We need a housing for a matched pair of angular contact bearings, 60 x 95 x 18 mm each, at either end of a precision tilt axis. Each stand has two, so 60 a year.

Measure from the inner face of the aluminium upright, outward. The upright has a 116 mm bore up to a seat at 30 mm, with eight M6 threads on a 133 mm circle, the first at 22.5°, and a 6 mm dowel on that circle at 45°. The outer rings' inboard stop is at 6 mm; it may touch a ring only outside 86 mm diameter. A cap or plate closes the outer end at 46 mm with six M4 screws on 105 mm, the first at 0°. At the motor end the cap clamps the outer rings on their stop. At the other end the pair sits 1 mm off the stop, and must be free to slide 1 mm either way with heat. From 40 mm outward, motor windings narrow the room to 155 mm diameter, and from 49 mm the stator, which is bonded in, narrows it to 152 mm.

The radial load is 320 N. Axis wobble must stay within 5 arc seconds in a room at 15 to 30 °C.

Truth matters here, not load. Aluminium grows about 11 µm per metre and kelvin more than steel, so a 95 mm aluminium seat would loosen by 10 µm for each 10 K. C45 expands with the bearing rings. The seat is ground to a light push fit on the outer rings, never a tight one, so that the far pair can slide. The part is turned from tube, and its seat, stop, pilot and flange face are ground true to one axis.

The pilot is 115.98 mm, with 0.02 mm of play in the upright. That leaves a 10.5 mm wall round the bearings, enough for the M4 threads in the end. Reliefs 3 mm wide let the grinding wheel run out at the stop and under the flange.

The flange is 150 mm across and 12 mm thick. It ends at 42 mm, beside the windings, with 2.5 mm of radial clearance, and passes the stator with 1 mm all round when the cartridge is drawn for service. Its M6 heads are sunk 6 mm, so nothing stands up under the end plate. The dowel hole is reamed through, and returns the cartridge to the same angle after service.

The model, in OpenSCAD:

```openscad
// Bearing cartridge.

$fn = 96;
EPS = 0.01;

M4_PITCH = 0.7;
M6_CLEARANCE = 6.6;
M6_COUNTERBORE = 11;
LEAD = 0.5;  // lead-in chamfer
GROUND_PLAY = 0.02;
OCTAGON = 22.5;  // start of the rings of eight screws
PLATE_Y = 540;
UPRIGHT_T = 100;
OUTER = PLATE_Y / 2;  // places along the tilt axis count from its middle
INNER = OUTER - UPRIGHT_T;
CHAMBER_FLOOR = 200;
BEARING_OD = 95;
BEARING_B = 18;
LIP_D = 86;
WHEEL_RELIEF = 3;
DOWEL_D = 6;
DRIVE_BEARINGS = 176;
CARTRIDGE_D = 116;
CARTRIDGE_FLANGE_D = 150;
CARTRIDGE_FLANGE_T = 12;
CARTRIDGE_PCD = 133;
CAP_SPIGOT = 4;
CAP_PCD = 105;
CARTRIDGE_END = DRIVE_BEARINGS + 2 * BEARING_B + CAP_SPIGOT;

CARTRIDGE_L = CARTRIDGE_END - INNER;
CARTRIDGE_SEAT = CHAMBER_FLOOR - INNER;
CARTRIDGE_PILOT = CARTRIDGE_D - GROUND_PLAY;
CARTRIDGE_TOP = CARTRIDGE_SEAT + CARTRIDGE_FLANGE_T;
CARTRIDGE_LIP = DRIVE_BEARINGS - INNER;
CAP_SCREW_DEPTH = 9;

// A turned piece has an outside and an inside: two lists of [diameter, z, chamfer] with z rising.
CARTRIDGE_OUTSIDE = [
    [CARTRIDGE_PILOT, 0, 1],
    [CARTRIDGE_PILOT, CARTRIDGE_SEAT - WHEEL_RELIEF, 0],
    [CARTRIDGE_D - 1, CARTRIDGE_SEAT - WHEEL_RELIEF, 0],
    [CARTRIDGE_D - 1, CARTRIDGE_SEAT, 0],
    [CARTRIDGE_FLANGE_D, CARTRIDGE_SEAT, LEAD],
    [CARTRIDGE_FLANGE_D, CARTRIDGE_TOP, LEAD],
    [CARTRIDGE_D, CARTRIDGE_TOP, 0],
    [CARTRIDGE_D, CARTRIDGE_L, LEAD]
];

// The lip that stops the outer rings, a relief for the grinding wheel, and their seat.
BEARING_BORE = [
    [LIP_D, 0, LEAD],
    [LIP_D, CARTRIDGE_LIP, 0],
    [BEARING_OD + 1, CARTRIDGE_LIP, 0],
    [BEARING_OD + 1, CARTRIDGE_LIP + WHEEL_RELIEF, 0],
    [BEARING_OD, CARTRIDGE_LIP + WHEEL_RELIEF, 0],
    [BEARING_OD, CARTRIDGE_L, LEAD]
];

function reversed(list) = [for (k = [len(list) - 1 : -1 : 0]) list[k]];
function point(row) = [row[0] / 2, row[1]];
function toward(a, b, distance) = a + (b - a) / norm(b - a) * distance;

// The closed outline as [r, z], with its corners chamfered.
function contour(rows) = [
    for (k = [0 : len(rows) - 1])
        let (
            n = len(rows),
            at = point(rows[k]),
            back = point(rows[(k + n - 1) % n]),
            on = point(rows[(k + 1) % n]),
            corner = rows[k][2]
        )
        each corner == 0 ? [at] : [toward(at, back, corner), toward(at, on, corner)]
];

module turned(outside, inside) {
    rotate_extrude($fn = 360)
        polygon(contour(concat(outside, reversed(inside))));
}

module ring(pcd, count, start = 0) {
    for (k = [0 : count - 1])
        rotate([0, 0, start + 360 * k / count])
            translate([pcd / 2, 0, 0])
                children();
}

// A hole that goes down from z = 0.
module drill(d, depth) {
    translate([0, 0, -depth])
        cylinder(d = d, h = depth + EPS);
}

difference() {
    turned(CARTRIDGE_OUTSIDE, BEARING_BORE);

    // flange screws, counterbored
    translate([0, 0, CARTRIDGE_TOP])
        ring(CARTRIDGE_PCD, 8, OCTAGON) {
            drill(M6_CLEARANCE, CARTRIDGE_FLANGE_T + 0.5);
            drill(M6_COUNTERBORE, 6);
        }

    // dowel
    translate([0, 0, CARTRIDGE_TOP])
        ring(CARTRIDGE_PCD, 1, 45)
            drill(DOWEL_D, CARTRIDGE_FLANGE_T + 0.5);

    // cap screws: a blind hole is drilled on past its thread
    translate([0, 0, CARTRIDGE_L])
        ring(CAP_PCD, 6) {
            drill(4, CAP_SCREW_DEPTH);
            drill(4 - M4_PITCH, CAP_SCREW_DEPTH + 2.5 * M4_PITCH);
        }
}
```
